We need the piece that stands between a flat arm and a small motor and leans the motor 10 degrees toward the nose (−y). Datum: the arm's top face, at the centre of its tip.

- The arm is 3 mm thick, with holes at (±7.8, ±7.8) mm that can be reached from below: 2.4 mm across in front, 3.9 mm behind.
- The motor's underside is flat and 17.6 mm across. It has four M2 threads, 2 mm deep, on a 12 mm circle at 45 degrees to the arm's axes. At its centre a 6.2 mm bearing flange stands 0.6 mm proud, and the shaft 2.1 mm.
- A ring 17.7 mm across turns 2.3 mm above that underside.

Keep the motor low. It must be impossible to fit the piece backwards. The worst load is a knock of 50 N sideways, 18.4 mm above the motor's underside. It is used outdoors, in wet grass. We need 18,000 a year.

Eighteen thousand a year pays for a mould, and glass-filled nylon (PA6-GF30) is stiff enough to keep small screws tight.

The wedge is 3 mm thick under the motor's centre. Flat-headed M2 x 3 screws come from below and bear on a 1.2 mm web, which leaves 1.8 mm of thread in the motor. Their 0.5 mm heads clear the arm by only 0.24 mm at the low side, so the wedge can hardly be thinner. A 6.4 mm hole centres the motor on its bearing flange.

Four ears reach the arm's holes. Each has a boss 4.2 mm high with a 1.6 mm hole, for thread-forming 2 x 7 screws. Above the motor's seat the bosses are cut back to 9.2 mm radius, clear of the turning ring.

Collars of 3.8 mm under the rear ears enter the 3.9 mm holes. They can't enter the front ones, so the piece fits one way only. A cored pocket evens out the wall at the thick side.

The model, in build123d:

```python
"""Tilt mount."""

from math import asin, atan2, cos, hypot, radians, sin, tan
from build123d import *

UP = (Align.CENTER, Align.CENTER, Align.MIN)
DOWN = (Align.CENTER, Align.CENTER, Align.MAX)
SIDES = (1, -1)
DRAFT = 1
LEAN = tan(radians(DRAFT))
LOBE, LOBE_R, NOTCH, NOTCH_R = 7.8, 3.4, 9.9, 2.5
TILT, WEDGE_H, WEDGE_Y, WEDGE_D = 10, 3, 0.5, 17.6
EAR_R, EAR_T, BOSS_D, BOSS_H = 3.1, 1.4, 4.2, 4.2
SCREW_PILOT = 1.6
SCREW_LEAD_IN = 0.3
MOTOR_ROOM = 18.4  # the bosses are relieved to clear the turning ring
PILOT_HOLE = 6.4  # centres the motor on its lower bearing's flange
COLLAR_D = 3.8
COLLAR_BORE = 2.1
COLLAR_H = 1.6
WEB_T = 1.2
HEAD_ROOM = 4.6
BOLT_HOLE = 2.3
LAND_D = 6.6
CORE_R, CORE_D, CORE_DEEP = 6, 2.2, 2.6  # keeps the wall even
BOLT_CIRCLE = 12


def rim(arcs):
    """The face inside arcs (x, y, r) that are joined by their tangents, counter-clockwise; a negative r is a hollow."""
    spans = []
    for (x0, y0, r0), (x1, y1, r1) in zip(arcs, arcs[1:] + arcs[:1]):
        way = atan2(y1 - y0, x1 - x0) - asin((r1 - r0) / hypot(x1 - x0, y1 - y0))
        out = Vector(sin(way), -cos(way))
        spans.append((Vector(x0, y0) + out * r0, Vector(x1, y1) + out * r1))
    edges = [Edge.make_line(a, b) for a, b in spans]
    edges += [Edge.make_tangent_arc(b, b - a, c) for (a, b), (c, _) in zip(spans, spans[1:] + spans[:1]) if (c - b).length > 1e-6]
    return Face(Wire(edges))


def pairs(points):
    return [(side * x, y) for x, y in points for side in SIDES]


def lobes(centre, first, count, radius=LOBE_R, notch=NOTCH):
    """The piece's ears and the notches between them in turn, counter-clockwise from the ear at angle first."""
    arcs = []
    for k in range(count):
        angle, (far, r) = radians(first + 45 * k), ((notch, -NOTCH_R) if k % 2 else (hypot(LOBE, LOBE), radius))
        arcs.append((centre[0] + far * cos(angle), centre[1] + far * sin(angle), r))
    return arcs


FRONT_LOBES, REAR_LOBES = pairs([(LOBE, -LOBE)]), pairs([(LOBE, LOBE)])
LOBE_HOLES = FRONT_LOBES + REAR_LOBES


def lead_in(d, size, mode=Mode.SUBTRACT):
    """A 45 degree mouth under a hole of that diameter."""
    return Cone(d / 2 + size, d / 2, size, align=UP, mode=mode)


MOTOR_SEAT = Pos(0, WEDGE_Y, WEDGE_H) * Rot(TILT, 0, 0)
BOLTS = [MOTOR_SEAT * place * Pos(0, 0, -WEB_T) * Rot(180, 0, 0) for place in PolarLocations(BOLT_CIRCLE / 2, 4, 45)]
BOLT_WAYS = [(bolt.position.X, bolt.position.Y + bolt.position.Z * tan(radians(TILT)) / 2) for bolt in BOLTS]  # half way from the wedge's underside to each head


def screw_boss():
    Cone(BOSS_D / 2, BOSS_D / 2 - BOSS_H * LEAN, BOSS_H, align=UP)


def mount_pockets():
    """The hollows in the wedge's underside: room for the four heads, a cored pocket, and the mouths of the front screw holes."""
    with BuildPart() as part:
        with BuildSketch():
            for way in BOLT_WAYS:
                SlotArc(Edge.make_line((0, WEDGE_Y), way), HEAD_ROOM)
        extrude(amount=2 * WEDGE_H)
        split(bisect_by=Plane(MOTOR_SEAT).offset(-WEB_T), keep=Keep.BOTTOM)
        with Locations((0, WEDGE_Y + CORE_R)):
            Cylinder(CORE_D / 2, CORE_DEEP, align=UP)
        with Locations(FRONT_LOBES):
            lead_in(SCREW_PILOT, SCREW_LEAD_IN, Mode.ADD)
    return part.part


pockets = mount_pockets()
with BuildPart() as room:
    Cylinder(MOTOR_ROOM / 2, 2 * BOSS_H, align=UP)
    split(bisect_by=Plane(MOTOR_SEAT))
with BuildPart() as part:
    for d, places in ((WEDGE_D, [(0, WEDGE_Y)]), (LAND_D, BOLT_WAYS)):
        with Locations(places):
            Cone(d / 2, d / 2 - 2 * WEDGE_H * LEAN, 2 * WEDGE_H, align=UP)
    split(bisect_by=Plane(MOTOR_SEAT), keep=Keep.BOTTOM)
    with BuildSketch():
        add(rim(lobes((0, 0), 45, 8, EAR_R, NOTCH - 1)))
    extrude(amount=EAR_T)
    with Locations(REAR_LOBES):
        Cylinder(COLLAR_D / 2, COLLAR_H, align=DOWN)
    chamfer(part.edges().group_by(Axis.Z)[0], SCREW_LEAD_IN)
    with Locations(LOBE_HOLES):
        screw_boss()
        Hole(SCREW_PILOT / 2)
    with Locations(REAR_LOBES):
        Cylinder(COLLAR_BORE / 2, COLLAR_H, align=DOWN, mode=Mode.SUBTRACT)
    add(room.part, mode=Mode.SUBTRACT)
    with Locations((0, WEDGE_Y)):
        Hole(PILOT_HOLE / 2)
    with Locations([(bolt * Pos(0, 0, -WEB_T / 2)).position for bolt in BOLTS]):
        Hole(BOLT_HOLE / 2)
    add(pockets, mode=Mode.SUBTRACT)

result = part.part
```
